Left arm for a toy dinosaur: it is raised by hand through 90° and must stay there by itself. Datum: the shoulder axis, where it crosses the arm's middle plane.

The body offers a flat round face, 8.5 mm across, 4.1 mm inward of that plane. A hard peg turns in it and carries the arm. From the body outward the peg has a 4 mm shank with two ribs, 6 mm over both and 1.6 thick, then a head of 6.6 × 5.6 × 1.4 mm that ends 0.5 mm outside the middle plane. A screw inside the body holds the peg with 0.1 mm of end float.

Keep the whole arm within 35 mm of the axis. A child will pull with 70 N, twist with 0.34 N m and fall on it, so no part of it may poke. Indoor use; 60,000 a year.

Because a child may fall on it, the arm is soft: TPE, moulded round the peg. The peg's head is an undercut that the rubber grips from behind. Even without the tongue below, about 19 mm² of head bears on the rubber, or 3.7 MPa at 70 N.

The ribs can't hold the twist. They stand 1 mm out of the shank and run 3.2 mm through the rubber, 2.5 mm from the axis. Alone they would bear 340 / (2 × 3.2 × 2.5) = 21 MPa, and still about 10 MPa if the head's corners shared it: soft rubber gives way, and the arm would turn on its peg. So the peg's designer is asked to give the head a tongue 5 mm wide and 1.4 mm thick, straight down the upper arm to 10 mm from the axis, and the arm is drawn round it. The tongue leaves the head 3.6 mm from the axis, and alone bears 340 / (1.4 × (10² − 3.6²) / 2) = 5.6 MPa. It stands square to the ribs, so that one peg, turned half round, serves both arms. Its end is rounded, with about 2 mm of rubber behind it.

The same softness holds the pose. A round boss grows from the arm toward the body and is 0.4 mm longer than the gap. The float takes 0.1 mm, and the remaining 0.3 mm presses on the shoulder's face and rubs.

The upper arm is about 7 mm thick, which leaves some 3 mm of rubber outside the head. The forearm points forward and ends in two fingers and a thumb, about 32 mm from the axis. Their tips are rounded and at least 1.3 mm across.

The fingers are 2.7 mm thick. At 70 N one by itself would see 12 MPa. Joined by a web, the two have at least 14 mm² where they leave the hand, and see 70 / 14 = 5 MPa. The thumb is only 1.8 mm thick where it leaves the hand and sees 28 MPa, if its 2 mm can be gripped at all, so it is the place to test first, and the fingers next. A soft styrene TPE breaks at 5 to 10 MPa: it would lose the thumb and could lose the fingers, and a small child can choke on them. The arm is therefore moulded in a polyurethane TPE (TPU) of 85 Shore A, which breaks above 30 MPa. Its granules are dried before moulding, since damp ones cost it that strength.

The mould opens across the arm's middle plane. The fingers lie one behind the other in that direction, and a gap of 0.4 mm between them would be out of reach of both halves. So the web fills the space between them to their full thickness, down to the tips; this only adds strength.

The part in build123d (millimetres):

```python
"""Arm left, of TPU 85 Shore A. The brief's datum lies at x = -26.5, y = 0, z = 83; x runs to the tail, y toward the body and z up."""

from bisect import bisect
from functools import cache
from itertools import accumulate
from math import cos, dist, hypot, pi, radians, sin, tan
from build123d import *

SIDES = LEFT, RIGHT = -1, 1
CUT = Mode.SUBTRACT
KEEP = Mode.INTERSECT
FAR = 30  # beyond every skin
PILOT_D = 1.6
SHOULDER_AT = (-26.5, 83)
SHOULDER_Y = 19.2
ARM_Y = 23.3
ARM_PLATE, ARM_PLATE_H = [(-23.5, 84), (-27.5, 75), (-22, 72.3), (-15, 72.3), (-15, 78)], 0.6
SHOULDER_D = 8.4
SHOULDER_WALL = 2.6
ARM_GRIP = 0.4
ARM_PEG_D = 4
ARM_LUG = (1.6, 1.4)
ARM_LUG_R = 3
ARM_ANCHOR, ARM_ANCHOR_SUNK = (6.6, 5.6, 1.4), 3.2  # the peg's head, which the arm is moulded over
ARM_TONGUE = (5, 10)  # the head's tongue, which takes the twist: its width, and its reach from the axis
FINGER_WEB = [(-45, 69.9), (-45, 66.9), (-48.7, 66.5), (-50.9, 63.2), (-52.7, 65), (-51.7, 69.4)]  # round both fingers, seen from the side
ARM = ((  # about the arm's own middle plane
    (-26, 88.5, -27.5, 88.5, 0, 2, 2, 0.5),
    (-22.5, 88.5, -31, 88.5, 2.6, 2.2, 2.2, 0.5),
    (-19.5, 83, -33, 83, 4, 2.6, 2.6, 0.5),
    (-22, 74, -33.5, 76.5, 3.6, 2.4, 2.4, 0.5),
    (-25.5, 65, -32.5, 72, 3.8, 2.2, 2.2, 0.5),
    (-32.5, 64.5, -35, 71.5, 3.6, 2, 2, 0.5),
    (-40, 65, -40, 70, 2.7, 2, 2, 0.5),
    (-44.5, 65.5, -44.5, 70.7, 3.3, 2.2, 2.2, 0.5),
    (-48.5, 66.5, -48.5, 69.7, 3, 2.2, 2.2, 0.5),
    (-48.5, 67.7, -48.5, 68.5, 0, 2, 2, 0.5)), 60, 21, 1.5)


def between(rows, t):
    """The station at t, 0 to 1, on the cubic B-spline that the rows guide."""
    spans = len(rows) - 3
    k = min(int(t * spans), spans - 1)
    knot = lambda i: min(max(i - 3, 0), spans)
    row = list(rows[k:k + 4])
    for level in (1, 2, 3):
        for j in range(3, level - 1, -1):
            f = (t * spans - knot(j + k)) / (knot(j + k + 4 - level) - knot(j + k))
            row[j] = [p + (q - p) * f for p, q in zip(row[j - 1], row[j])]
    return row[3]


def evenly(items, gap, count):
    """So many items at even distances along a fine chain of them."""
    run = [0, *accumulate(gap(p, q) for p, q in zip(items, items[1:]))]
    spots = [(bisect(run, s := run[-1] * k / (count - 1)) - 1, s) for k in range(1, count - 1)]
    inner = [[p + (q - p) * (s - run[i]) / (run[i + 1] - run[i]) for p, q in zip(items[i], items[i + 1])] for i, s in spots]
    return [items[0], *inner, items[-1]]


def station(row, count):
    """Points of half a section, from its end a over the widest line to its end b."""
    xa, za, xb, zb, half, full_a, full_b, waist = row
    xm, zm, fine = xb + (xa - xb) * waist, zb + (za - zb) * waist, []
    for k in range(161):
        (x, z, n), c, s = (xa, za, full_a) if k < 80 else (xb, zb, full_b), abs(cos(k * pi / 160)), sin(k % 160 * pi / 160)
        r = (c ** n + s ** n) ** (-1 / n)
        fine.append((xm + (x - xm) * c * r, half * s * r, zm + (z - zm) * c * r))
    return [Vector(*p) for p in evenly(fine, dist, count)]


@cache
def net(rows, along, across):
    """The points of a skin's right half, and the outward normal at each."""
    gap = lambda p, q: hypot(dist(p[:2], q[:2]), dist(p[2:4], q[2:4]), 1.4 * (p[4] - q[4]))
    grid = [station(row, across) for row in evenly([between(rows, k / 400) for k in range(401)], gap, along)]
    rim = [(0, j) for j in range(across - 1, 0, -1)] * (rows[0][4] == 0) + [(i, 0) for i in range(along)]
    rim += [(along - 1, j) for j in range(1, across - 1)] * (rows[-1][4] == 0) + [(i, across - 1) for i in range(along - 1, -1, -1)]
    at = lambda i, j: grid[min(max(i, 0), along - 1)][min(max(j, 0), across - 1)]
    normals = [[(at(i, j + 1) - at(i, j - 1)).cross(at(i + 1, j) - at(i - 1, j)) for j in range(across)] for i in range(along)]
    way = 1 if normals[along // 2][across // 2].Y > 0 else -1
    for (i, j), before, after in zip(rim, rim[-1:] + rim, rim[1:] + rim[:1]):
        ends = [p if p != (i, j) and abs(p[1] - j) < 2 else (i, j) for p in (before, after)]
        normals[i][j] = Vector(0, 1, 0).cross(at(*ends[1]) - at(*ends[0]))
    return grid, [[n.normalized() * way for n in line] for line in normals]


def points(form, depth=0, swell=None):
    """The net, sunk by depth, raised by swell(point, normal), and leaning in from the parting plane for draft."""
    rows, along, across, lean = form
    sunk = lambda p, n: p + n * ((swell(p, n) if swell else 0) - depth) - Vector(n.X, 0, n.Z) * (tan(radians(lean)) * p.Y)
    grid = [[sunk(p, n) for p, n in zip(*line)] for line in zip(*net(rows, along, across))]
    for k in (0, -1):
        if rows[k][4]:
            xa, za, xb, zb = rows[k][:4]
            grid[k] = [p.project_to_plane(Plane((xa, 0, za), z_dir=(za - zb, 0, xb - xa))) for p in grid[k]]
        else:
            grid[k] = [grid[k][0] + (grid[k][-1] - grid[k][0]) * (j / (across - 1)) for j in range(across)]
    return grid


@cache
def skin(form, side=0, depth=0, swell=None):
    """The solid inside a sculpted skin: its LEFT or RIGHT half, or with side 0 the whole."""
    right = Face.make_surface_from_array_of_points(points(form, depth, swell), tol=0.03, min_deg=3)
    faces = [right] * (side >= 0) + [right.mirror(Plane.XZ)] * (side <= 0)
    seam = [e for e in right.edges() if abs((e @ 0.5).Y) < 1e-3]
    for end in [e for e in right.edges() if abs((e @ 0.5).Y) > 1e-3]:
        chord = Edge.make_line(end @ 0, end @ 1)
        faces.append(Face(Wire([end if side >= 0 else chord, end.mirror(Plane.XZ) if side <= 0 else chord])))
        seam.append(chord)
    return Solid(Shell(faces + ([Face(Wire(seam))] if side else []))).fix()


def inset(outline, by):
    """A polygon's corners, moved inward."""
    turn = sum(p[0] * q[1] - q[0] * p[1] for p, q in zip(outline, [*outline[1:], outline[0]]))
    out = []
    for before, p, after in zip([outline[-1], *outline], outline, [*outline[1:], outline[0]]):
        u, v = (Vector(*p) - Vector(*before)).normalized(), (Vector(*after) - Vector(*p)).normalized()
        step = Vector(-(u + v).Y, (u + v).X) * ((by if turn > 0 else -by) / (1 + u.dot(v)))
        out.append((p[0] + step.X, p[1] + step.Y))
    return out


def loop(corners, round_by):
    """A closed wire through the corners, each rounded over up to round_by along both its sides."""
    if not round_by:
        return Wire.make_polygon(corners)
    near = lambda p, q: p + (q - p) * min(round_by / (q - p).length, 0.45)
    bends = [(near(p, a), p, near(p, b)) for a, p, b in zip([corners[-1], *corners], corners, [*corners[1:], corners[0]])]
    return Wire([e for this, then in zip(bends, bends[1:] + bends[:1]) for e in (Edge.make_bezier(*this), Edge.make_line(this[2], then[0]))])


def prism(outline, z0, z1, draft=1.0, round_by=0, at=Plane.XY):
    """An outline at z0, drawn to z1; it narrows on the way by the draft angle."""
    ends = [(outline, z0), (inset(outline, abs(z1 - z0) * tan(radians(draft))), z1)]
    return Solid.make_loft([loop([at.from_local_coords((u, v, z)) for u, v in shape], round_by) for shape, z in ends], ruled=True)


def sideways(outline, y0, y1, draft=1.0, round_by=0):
    """A prism along y, from an outline in x and z."""
    return prism(outline, -y0, -y1, draft, round_by, Plane.XZ)


def right_through(outline, round_by=0):
    return sideways(outline, -FAR, FAR, 0, round_by)


def rod(start, end, d, d_end=None):
    """A round bar or cone from one point to another."""
    way = Vector(end) - Vector(start)
    at = Plane(start, z_dir=way)
    return Solid.make_cylinder(d / 2, way.length, at) if d_end in (None, d) else Solid.make_cone(d / 2, d_end / 2, way.length, at)


def post(place, y0, y1, d, draft=0.7):
    """A boss or core pin along y at place (x, z), d across at y0; it narrows toward y1 by the draft angle."""
    return rod((place[0], y0, place[1]), (place[0], y1, place[1]), d, d - 2 * abs(y1 - y0) * tan(radians(draft)))


def spike(foot, tip, d, d_tip, squash=1.0, belly=0.0, long=(1, 0, 0)):
    """A round-ended cone, d across at its foot in the direction long, and squash times that across it; belly swells its flank."""
    way = Vector(tip) - Vector(foot)
    h, r = way.length, d_tip / 2
    x = Vector(long) - way.normalized() * way.normalized().dot(Vector(long))
    at = Plane(foot, x, way)
    flank = Edge.make_spline([(d / 2, 0, 0), ((d / 2 + r) / 2 + belly, 0, (h - r) / 2), (r, 0, h - r)])
    nose = Edge.make_spline([(r, 0, h - r), (0, 0, h)], [flank % 1, (-1, 0, 0)])
    solid = Solid.revolve(Face(Wire([Edge.make_line((0, 0, 0), (d / 2, 0, 0)), flank, nose, Edge.make_line((0, 0, h), (0, 0, 0))])), 360, Axis.Z)
    return at * (solid if squash == 1 else solid.transform_geometry(Matrix([[1, 0, 0, 0], [0, squash, 0, 0], [0, 0, 1, 0]])))


def across(place, y, side, angle=0):
    """A frame at (x, z) whose normal points to that side; its first axis rises from +x by the angle."""
    return Plane((place[0], y, place[1]), (cos(radians(angle)), 0, sin(radians(angle))), (0, side, 0))


def finger(knuckles, d):
    """A finger through its knuckles, ending in a small claw."""
    joints = [Pos(*p) * Solid.make_sphere(d / 2 + 0.02) for p in knuckles[1:-1]]
    return [*(rod(p, q, d) for p, q in zip(knuckles[:-2], knuckles[1:-1])), *joints, spike(knuckles[-2], knuckles[-1], d, 1.3, long=(0, 1, 0))]


@cache
def make_arm_left():
    inner, anchor = ARM_Y - SHOULDER_Y, make_arm_peg()
    with BuildPart() as plate:
        add(skin(ARM, 0, -ARM_PLATE_H))
        add(right_through(ARM_PLATE), mode=KEEP)
    with BuildPart() as arm:
        add(skin(ARM))
        add(plate.part)
        for y, reach in ((-1.6, 0), (1.5, -0.9)):
            add(finger([(-45.5, y * 0.8, 68.4), (-49.6 + reach, y, 67.9), (-51.3 + reach, y, 63.8 - reach)], 2.7))
        add(sideways(FINGER_WEB, -1.7, 1.6, 0, 0.6))  # neither mould half reaches between the fingers
        add(spike((-44, 1.2, 67.5), (-45.8, 1.6, 64), 2.4, 1.3))
        add(post(SHOULDER_AT, 0, inner + ARM_GRIP, SHOULDER_D + 0.3, 2))  # its soft face rubs on the torso and holds the pose
        add(across(SHOULDER_AT, inner + SHOULDER_WALL, LEFT) * (anchor + rod((0, 0, 0), (0, 0, SHOULDER_WALL + ARM_ANCHOR_SUNK + 1), PILOT_D + 0.5)), mode=CUT)
    return arm.part


def make_arm_peg():
    """It points outward along z from the end that its screw bears on. Two lugs along x end the arm's swing, and run on as ribs to the head inside the arm.."""
    head = SHOULDER_WALL + ARM_ANCHOR_SUNK
    with BuildPart() as peg:
        with BuildSketch():
            Circle(ARM_PEG_D / 2)
        extrude(amount=head)
        chamfer(peg.faces().sort_by(Axis.Z)[0].edges(), 0.3)
        with BuildSketch(Plane.XY.offset(SHOULDER_WALL - ARM_LUG[1])):
            Rectangle(2 * ARM_LUG_R, ARM_LUG[0])
        extrude(amount=ARM_LUG[1] + ARM_ANCHOR_SUNK)
        with BuildSketch(Plane.XY.offset(head)):
            RectangleRounded(*ARM_ANCHOR[:2], 1.5)
            RectangleRounded(*ARM_TONGUE, 2, align=(Align.CENTER, Align.MAX))  # square to the lugs, so that one peg serves both arms
        extrude(amount=ARM_ANCHOR[2])
        add(rod((0, 0, 0), (0, 0, head + 0.5), PILOT_D + 0.05, PILOT_D - 0.05), mode=CUT)
    return peg.part


result = make_arm_left()
```
